Two streams of water meet in the hollow head of a pool cleaner and leave through one neck. The head is to be made as two like halves. Datum: z up the neck's axis, x across the two tubes.

- Tubes: 30 mm outside, 26 mm bore, at x ±20, entering from z −112 up to −87 and cemented.
- A collar with two 35.1 mm bores snaps round the tube ends, from z −108 to −87.
- A plate rests at z −10: bore 46.2 mm, with two key slots 4.2 mm wide that reach radius 24.6.
- A wheel of bore 46.5 mm turns between z −4 and 4.
- A bayonet cap starts at z 4.2. Its two ledges, inner radius 21.2 and top at z 8.2, turn in under the head and pull up with 80 N in all.
- A bush, 35.8 mm outside, enters the neck from its top at z 14.
- 0.3 bar suction inside; debris of up to 12 mm; sun and chlorine.
- 60,000 halves a year.

A hollow ball with three openings cannot leave a core in one piece, so it is split in the plane of the tubes. One mould makes both halves: turned half a turn about the neck, a half fits its twin. ASA stands the sun and takes solvent cement.

Along the seam, one side has a lip about 1 mm thick and 2 mm deep, and the other a rebate for it. That locates the halves and lengthens the cemented path.

The ball is an oval of 104 × 84 mm with a 3 mm wall, which leaves the streams a wide room to join. Sockets 25 mm deep leave 0.1 mm a side for cement. Small barbs, 0.8 mm proud, keep the collar on.

The neck is 46 mm across inside the wheel, then 42 mm. Each half carries one bayonet lug, about 13.5 mm wide and 3.1 mm high after draft, away from the seam. At 40 N a lug bears about 1.7 MPa on its ledge. A key on the neck stops the plate from turning.

The model, in CadQuery:

```python
"""Head shell. One of two like halves: it lies at y > 0, and the other is turned half a turn about z, the neck's axis."""

import cadquery as cq

CORE_DRAFT = 0.6
CEMENT = 0.1  # room for solvent cement
LEAD_IN = 0.5
WALL = 3
TUBE_D, TUBE_PITCH, SOCKET_R = 30, 40, 18
SOCKET_DEPTH = 25
BALL_Z, BALL_LONG, BALL_R, BALL_BLEND = -43, 52, 42, 1.5
HEAD_END, SHOULDER, NECK_TOP = -112, -10, 14
JOURNAL_R, OUTLET_R = 23, 21  # the neck inside the wheel, and above it
LIP_T, LIP_H = 1.05, 2  # the step along the seam
COLLAR_Z = -108
COLLAR_H = 21
WAIST = 0.6  # the collar's seat
COLLAR_BARB, COLLAR_BARB_W = 0.8, 6  # on both flanks of each socket, away from the seam: the collar's rings go oval to pass them
KEY_W, KEY_H = 4, 1.5
PLATE_T = 6
BAYONET_W = 14
BAYONET_H = 3.6
LEDGE_H = 4
HUB_H = 7.4
TUBE_XS = (-TUBE_PITCH / 2, TUBE_PITCH / 2)
OUTLET_BORE_R = OUTLET_R - WALL
CAP_Z = HUB_H / 2 + 0.5
LEDGE_TOP = CAP_Z + LEDGE_H


def outline(*points):
    """A closed side view through the points, in the order given."""
    return cq.Workplane("XZ").polyline(points).close()


def bar(x0, x1, z0, z1):
    return outline((x0, z0), (x1, z0), (x1, z1), (x0, z1))


def turned(*points):
    """A solid of revolution about z through (radius, z) points."""
    return outline(*points).revolve(360, (0, 0), (0, 1))


def slab(face, half, draft):
    """A side view, drawn out to both sides of the parting plane y = 0."""
    return face.extrude(half, both=True, taper=draft)


def ball(inset):
    long, short = BALL_LONG - inset, BALL_R - inset
    return (
        cq.Workplane("XZ", origin=(0, 0, BALL_Z))
        .moveTo(-long, 0)
        .ellipseArc(long, short, 180, 360)
        .close()
        .revolve(360, (0, 0), (1, 0))
        .intersect(slab(bar(-2 * BALL_LONG, 2 * BALL_LONG, 2 * BALL_Z - 20, SHOULDER - inset), BALL_LONG, CORE_DRAFT))
    )


def head_skin():
    waist, collar_top = SOCKET_R - WAIST, COLLAR_Z + COLLAR_H
    low, high, half = LEDGE_TOP + 0.15, LEDGE_TOP + 0.15 + BAYONET_H, BAYONET_W / 2
    lugs = slab(
        outline((LEAD_IN - half, low), (half - LEAD_IN, low), (half, low + LEAD_IN), (half, high), (-half, high), (-half, low + LEAD_IN)),
        JOURNAL_R + 1, CORE_DRAFT,
    ).intersect(turned((0, CAP_Z), (JOURNAL_R, CAP_Z), (JOURNAL_R, high - LEAD_IN), (JOURNAL_R - LEAD_IN, high), (0, high)))
    barbs = turned(
        (0, HEAD_END + LEAD_IN), (waist - 0.1, HEAD_END + LEAD_IN), (waist + COLLAR_BARB, COLLAR_Z - 1.2),
        (waist + COLLAR_BARB, COLLAR_Z - 0.2), (0, COLLAR_Z - 0.2),
    ).intersect(cq.Workplane("XY").box(COLLAR_BARB_W, TUBE_PITCH, -2 * HEAD_END))
    socket = turned(
        (0, HEAD_END), (waist - LEAD_IN, HEAD_END), (waist, HEAD_END + LEAD_IN), (waist, collar_top + 0.2),
        (SOCKET_R, collar_top + 0.2), (SOCKET_R, BALL_Z - 10), (0, BALL_Z - 10),
    )
    neck = turned(
        (0, SHOULDER - 5), (JOURNAL_R, SHOULDER - 5), (JOURNAL_R, CAP_Z - 0.3), (JOURNAL_R - 0.3, CAP_Z), (OUTLET_R, CAP_Z),
        (OUTLET_R, NECK_TOP - 1), (OUTLET_R - LEAD_IN, NECK_TOP), (0, NECK_TOP),
    )
    key = slab(bar(-KEY_W / 2, KEY_W / 2, SHOULDER - 2, SHOULDER + PLATE_T - 1), JOURNAL_R + KEY_H, 0)

    skin = ball(0)
    for x in TUBE_XS:
        skin = skin.union(socket.translate((x, 0, 0)))
    # where the sockets meet the ball
    skin = skin.edges().filter(lambda e: e.geomType() == "BSPLINE" and e.Center().z < BALL_Z).fillet(BALL_BLEND)
    for x in TUBE_XS:
        skin = skin.union(barbs.translate((x, 0, 0)))
    return skin.union(neck).union(lugs).union(key)


def head_room():
    socket, stop = TUBE_D / 2 + CEMENT, HEAD_END + SOCKET_DEPTH
    tube = turned(
        (0, HEAD_END - WALL), (socket + LEAD_IN, HEAD_END - WALL), (socket + LEAD_IN, HEAD_END), (socket, HEAD_END + LEAD_IN),
        (socket, stop), (socket - 1, stop), (socket - 1, stop + 1), (socket, stop + 2), (socket, BALL_Z - 10), (0, BALL_Z - 10),
    )
    neck = turned(
        (0, SHOULDER - 8), (JOURNAL_R - WALL, SHOULDER - 8), (JOURNAL_R - WALL, CAP_Z - WALL - 1), (OUTLET_BORE_R, CAP_Z - WALL + 1),
        (OUTLET_BORE_R, NECK_TOP - LEAD_IN), (OUTLET_BORE_R + LEAD_IN, NECK_TOP), (OUTLET_BORE_R + LEAD_IN, NECK_TOP + WALL), (0, NECK_TOP + WALL),
    )
    room = ball(WALL)
    for x in TUBE_XS:
        room = room.union(tube.translate((x, 0, 0)))
    return room.union(neck)


def head_bore(grow, depth):
    """Side view of the room in the head, grown all round and drawn out from the seam."""
    socket, journal, outlet = TUBE_D / 2 + CEMENT + grow, JOURNAL_R - WALL + grow, OUTLET_BORE_R + grow
    bore = (
        cq.Workplane("XZ", origin=(0, 0, BALL_Z))
        .ellipse(BALL_LONG - WALL + grow, BALL_R - WALL + grow)
        .extrude(depth)
        .cut(bar(-BALL_LONG, BALL_LONG, SHOULDER - WALL + grow, NECK_TOP).extrude(depth))
    )
    for x in TUBE_XS:
        bore = bore.union(bar(x - socket, x + socket, HEAD_END, BALL_Z - 10).extrude(depth))
    neck = [(journal, BALL_Z), (journal, CAP_Z - WALL - 1 + grow / 2), (outlet, CAP_Z - WALL + 1 + grow / 2), (outlet, NECK_TOP)]
    return bore.union(outline(*neck, *[(-x, z) for x, z in neck[::-1]]).extrude(depth))


def head_lip(side):
    """Along the whole seam, round ball, sockets and neck: the lip at +x, and at -x the rebate that takes the other half's"""
    room = CEMENT * (side < 0)
    depth = side * (LIP_H + room)
    return (
        head_bore(LIP_T + room, depth)
        .cut(head_bore(-2 if room else CEMENT, depth))
        .intersect(bar(side * (LEAD_IN - room), side * 2 * BALL_LONG, HEAD_END + 2 - room, NECK_TOP - 1.5 + room).extrude(depth))
    )


half_space = cq.Workplane("XY").box(4 * BALL_LONG, 2 * BALL_LONG, -3 * HEAD_END, centered=(True, False, True))

result = (
    head_skin()
    .cut(head_room())
    .intersect(half_space)
    .union(head_lip(1))
    .cut(head_lip(-1))
)
```
